This piece joins a robot's column to its shoulder drive. Datum: the column's face and the shoulder axis, z toward the arm, x toward the motor.

- Column: a recess of 320 mm; M10 threads on a 277 circle every 36°, except at x, where the column is open for the motor; two 10 mm dowels at ±90°.
- Motor: face at z = 0, shaft 80 mm along x, pilot 110, four M8 on 130. Its 44 mm pinion passes through.
- Hollow pivot: flange 98 x 6, seated at z = 16, six M6 on 81, four 10 mm dowels, bore 44.
- Reducer: pilot 210, flange 250 seated at z = 70, twelve M10 on 231. Its input gear starts at z = 29.
- The arm sweeps past at z = 82.

Peak torque is 2,940 N m, and 1.6 kN hangs 250 mm out. The gears run in grease, which must be renewable. 150 a year.

The seats nearly draw the part: a cup with a thick floor for motor and pivot, and a rim for the reducer. Grey iron, sand-cast, gives that stiffness cheaply at 150 a year. The outside tapers from 312 to 302 mm over 79 mm of height, which is ample draft and stays 3 mm clear of the arm. It is faced and bored on the lathe, then milled and drilled from both ends, and drilled from the side.

The floor is 20 mm thick. It takes M8 threads 12 mm deep without breaking through, and leaves 9 mm to the gear.

Nine M10 screws of grade 12.9 hold the drum. At 40 kN each and a friction of 0.12 they carry 9 x 40 x 0.12 x 0.1385 = 6.0 kN m, twice the peak. Their heads are sunk 39 mm, so 55 mm screws reach. The sunk holes leave walls of only 3 mm beside the reducer's recess.

Two G1/4 ports in the side let grease in and out.

The part in build123d (millimetres):

```python
"""Shoulder drum."""

import math
from typing import NamedTuple
from build123d import *

GRIP = 0.01  # off the holes that the pivot's dowels are pressed into
DOWEL_PLAY = 0.03
EDGE = 0.5  # lead-in
MARK = (3, 1)  # the dimples that stand side by side at each axis's zero
G14, G38, G12, G34 = 13.157, 16.662, 20.955, 26.441  # pipe threads to ISO 228
PITCH = {3: 0.5, 4: 0.7, 5: 0.8, 6: 1, 8: 1.25, 10: 1.5, 12: 1.75, 16: 2, G14: 1.337, G38: 1.337, G12: 1.814, G34: 1.814}
CLEARANCE = {3: 3.4, 4: 4.5, 5: 5.5, 6: 6.6, 8: 9, 10: 11, 12: 13.5}
COUNTERBORE = {3: 6, 4: 7.5, 5: 9.5, 6: 11, 8: 15, 10: 18, 12: 20}
MAIN_MODULE = 2
MAIN_PINION_TEETH = 20
CENTRE_GEAR_TEETH = 60
MAIN_OFFSET = MAIN_MODULE * (MAIN_PINION_TEETH + CENTRE_GEAR_TEETH) / 2
PINION_WAY = 48
SEAT_FLOOR = 20
SEAT_FACE = 70
MAIN_PILOT = 210
MAIN_FLANGE = 250
MAIN_CIRCLE = 231
PILOT_DEPTH = 3
PIVOT_BUSH = (60, 65, 20)
GREASE_WAY = 10
DRUM_D = (312, 302)
DRUM_LENGTH = 79
DRUM_CIRCLE = 277


class Pivot(NamedTuple):
    """A hollow pivot: the harness runs through it, and a ring nut clamps a balancer's crank on its hexagon."""
    d: float
    bore: float
    length: float
    flange: float
    flange_thick: float
    circle: float
    screw: int
    dowel: int
    dowel_angles: tuple
    flats: float
    throw: float
    thread: float
    nut: tuple  # diameter and height, DIN 981


MAIN_PIVOT, MAIN_PIVOT_AT = Pivot(PIVOT_BUSH[0], 44, 174, 98, 6, 81, 6, 10, (90, 150, 210, 270), 54, 70, 50, (70, 11)), 16
PIVOT_DOWEL = 16


class Motor(NamedTuple):
    """A brushless AC servo motor with brake and resolver."""
    side: float
    length: float
    pilot: float
    circle: float
    screw: int
    shaft: float
    shaft_length: float
    key: int


MAIN_MOTOR = SWIVEL_MOTOR = Motor(116, 160, 110, 130, 8, 19, 50, 6)
ON_BASE = (Align.CENTER, Align.CENTER, Align.MIN)


class Holes(NamedTuple):
    """A pattern of holes that go into a face, against its normal."""
    face: Plane
    spots: list
    d: float
    depth: float
    kind: str = "drill"  # drill, ream or tap
    through: bool = True
    sink: tuple = ()  # counterbore: diameter, depth


def tapped(face, spots, size, depth, through=False):
    return Holes(face, spots, size, depth, "tap", through)


def bolted(face, spots, size, depth, sink=0):
    return Holes(face, spots, CLEARANCE[size], depth, sink=(COUNTERBORE[size], sink) if sink else ())


def reamed(face, spots, d, depth, through=False):
    return Holes(face, spots, d, depth, "ream", through)


def marked(face, spot=(0, 0)):
    return Holes(face, [spot], *MARK, through=False)


def above(z):
    return Plane.XY.offset(z)


def below(z):
    """An underside. Its y runs against the piece's."""
    return Plane((0, 0, z), x_dir=(1, 0, 0), z_dir=(0, 0, -1))


def polar(radius, angle, centre=(0, 0)):
    return centre[0] + radius * math.cos(math.radians(angle)), centre[1] + radius * math.sin(math.radians(angle))


def side_hole(radius, angle, z, centre=(0, 0)):
    """The face in which a radial hole starts."""
    return Plane((*polar(radius, angle, centre), z), x_dir=(0, 0, 1), z_dir=polar(1, angle))


def grease_port(face, wall):
    """A pipe thread for a nipple or a plug, and the way on through the wall."""
    return tapped(face, [(0, 0)], G14, 10), Holes(face, [(0, 0)], GREASE_WAY, wall, through=False)


def bolt_circle(d, count, start=0, centre=(0, 0)):
    return [polar(d / 2, start + 360 * k / count, centre) for k in range(count)]


def pilot_drill(holes):
    """Diameter and full depth of the drill that opens these holes."""
    if holes.kind == "tap":
        core = holes.d - PITCH[holes.d]
        return round(core + 0.001, 1) if core < 13 else round(core * 2) / 2, holes.depth + 3 * PITCH[holes.d]
    return (round(holes.d - (0.2 if holes.d < 13 else 0.5), 1), holes.depth + 1) if holes.kind == "ream" else (holes.d, holes.depth)


def broken(outside, inside=(), edge=EDGE):
    """The half section (radius, z) of a turned piece, from its steps (diameter, z), with its square edges chamfered."""
    inside = inside or [(0, outside[0][1]), (0, outside[-1][1])]
    loop = [Vector(d / 2, z) for d, z, *_ in [*outside, *inside[::-1]]]
    points = []
    for before, here, after in zip(loop[-1:] + loop, loop, loop[1:] + loop[:1]):
        a, b = here - before, after - here
        if edge and here.X and a.normalized().cross(b.normalized()).Z > 0.9:
            size = min(edge, 0.45 * a.length, 0.45 * b.length)
            points += [here - a.normalized() * size, here + b.normalized() * size]
        else:
            points.append(here)
    return [(p.X, p.Y) for p in points]


def steps(start, *runs):
    """A stepped outline that begins at z = start; each run is a diameter and the z at which it ends."""
    ends = [start, *(z for _, z in runs)]
    return [(d, z) for (d, _), pair in zip(runs, zip(ends, ends[1:])) for z in pair]


def half_section(outside, inside=(), edge=EDGE):
    with BuildSketch(Plane.XZ) as section:
        Polygon(*broken(outside, inside, edge), align=None)
        for d, z, blend in (row for row in outside if len(row) == 3):
            fillet(section.vertices().sort_by_distance((d / 2, z))[0], blend)
    return section.sketch


def drill(*patterns):
    """Cuts hole patterns into the part that is being built."""
    for holes in patterns:
        d, depth = pilot_drill(holes)
        outline = steps(-holes.depth, *([(holes.d, -holes.sink[1]), (holes.sink[0], 0)] if holes.sink else [(holes.d, 0)]))
        if not holes.through:
            outline = [(0, -depth - 0.3 * d), *(steps(-depth, (d, -holes.depth)) if holes.kind != "drill" else []), *outline]
        with BuildPart() as tool:
            with BuildSketch(Plane.XZ):
                Polygon(*([(0, -holes.depth)] if holes.through else []), *((d / 2, z) for d, z in outline), (0, 0), align=None)
            revolve(axis=Axis.Z)
        with Locations(holes.face), Locations(*holes.spots):
            add(tool.part, mode=Mode.SUBTRACT)


def bore(face, d, depth, centre=(0, 0), lead=EDGE):
    """Cuts a flat-bottomed seat, with its lead-in, into the part that is being built."""
    with Locations(face), Locations((*centre, -depth)):
        Cylinder(d / 2, depth, align=ON_BASE, mode=Mode.SUBTRACT)
        if lead:
            with Locations((0, 0, depth - lead)):
                Cone(d / 2, d / 2 + lead, lead, align=ON_BASE, mode=Mode.SUBTRACT)


def motor_spots(motor, centre=(0, 0)):
    return bolt_circle(motor.circle, 4, 45, centre)


def pivot_holes(pivot):
    return bolted(above(pivot.flange_thick), bolt_circle(pivot.circle, 6), pivot.screw, pivot.flange_thick)


def pivot_dowel_holes(pivot):
    return reamed(above(pivot.flange_thick), [polar(pivot.circle / 2, angle) for angle in pivot.dowel_angles], pivot.dowel, pivot.flange_thick, True)


MOTOR_CENTRE = (MAIN_OFFSET, 0)
SEAT_BORES = [(MAIN_PIVOT.bore, MAIN_PIVOT_AT), (MAIN_PIVOT.flange, SEAT_FLOOR), (MAIN_PILOT, SEAT_FACE)]
SEAT_MOTOR_THREADS = tapped(below(0), motor_spots(MAIN_MOTOR, MOTOR_CENTRE), MAIN_MOTOR.screw, 12)
SEAT_PIVOT_THREADS = tapped(above(MAIN_PIVOT_AT), pivot_holes(MAIN_PIVOT).spots, MAIN_PIVOT.screw, MAIN_PIVOT_AT, True)
SEAT_PIVOT_DOWELS = reamed(above(MAIN_PIVOT_AT), pivot_dowel_holes(MAIN_PIVOT).spots, MAIN_PIVOT.dowel - GRIP, PIVOT_DOWEL - MAIN_PIVOT.flange_thick)  # N7
SEAT_REDUCER_THREADS = tapped(above(SEAT_FACE), bolt_circle(MAIN_CIRCLE, 12, 15), 10, 22)
DRUM_SECTION = half_section([(DRUM_D[0], 0), (DRUM_D[1], DRUM_LENGTH)], steps(0, *SEAT_BORES, (MAIN_FLANGE + 3, DRUM_LENGTH)))
DRUM_HOLES = bolted(above(DRUM_LENGTH), bolt_circle(DRUM_CIRCLE, 10)[1:], 10, DRUM_LENGTH, sink=39)
DRUM_DOWELS = reamed(below(0), bolt_circle(DRUM_CIRCLE, 2, 90), 10 + DOWEL_PLAY, 14)


def drum_side(angle, z, d=G14):
    return side_hole((DRUM_D[0] + (DRUM_D[1] - DRUM_D[0]) * (z - d / 2) / DRUM_LENGTH) / 2, angle, z)


DRUM_GREASE = [grease_port(drum_side(angle, SEAT_FLOOR + 10), (DRUM_D[0] - MAIN_PILOT) / 2) for angle in (270, 198)]  # in at -y, out near -x, which is the top, as the motor hangs below the axis
DRUM_MARK = marked(drum_side(270, DRUM_LENGTH - 5, 0))


def cut_drive_seat():
    """Cuts the motor's seat, and the holes for motor, pivot and reducer."""
    bore(below(0), MAIN_MOTOR.pilot, PILOT_DEPTH + 1, MOTOR_CENTRE)
    bore(below(0), PINION_WAY, SEAT_FLOOR, MOTOR_CENTRE, lead=0)
    drill(SEAT_MOTOR_THREADS, SEAT_PIVOT_THREADS, SEAT_PIVOT_DOWELS, SEAT_REDUCER_THREADS)


with BuildPart() as drum:
    revolve(DRUM_SECTION, Axis.Z)
    cut_drive_seat()
    drill(DRUM_HOLES, DRUM_DOWELS, *DRUM_GREASE[0], *DRUM_GREASE[1], DRUM_MARK)

result = drum.part
```
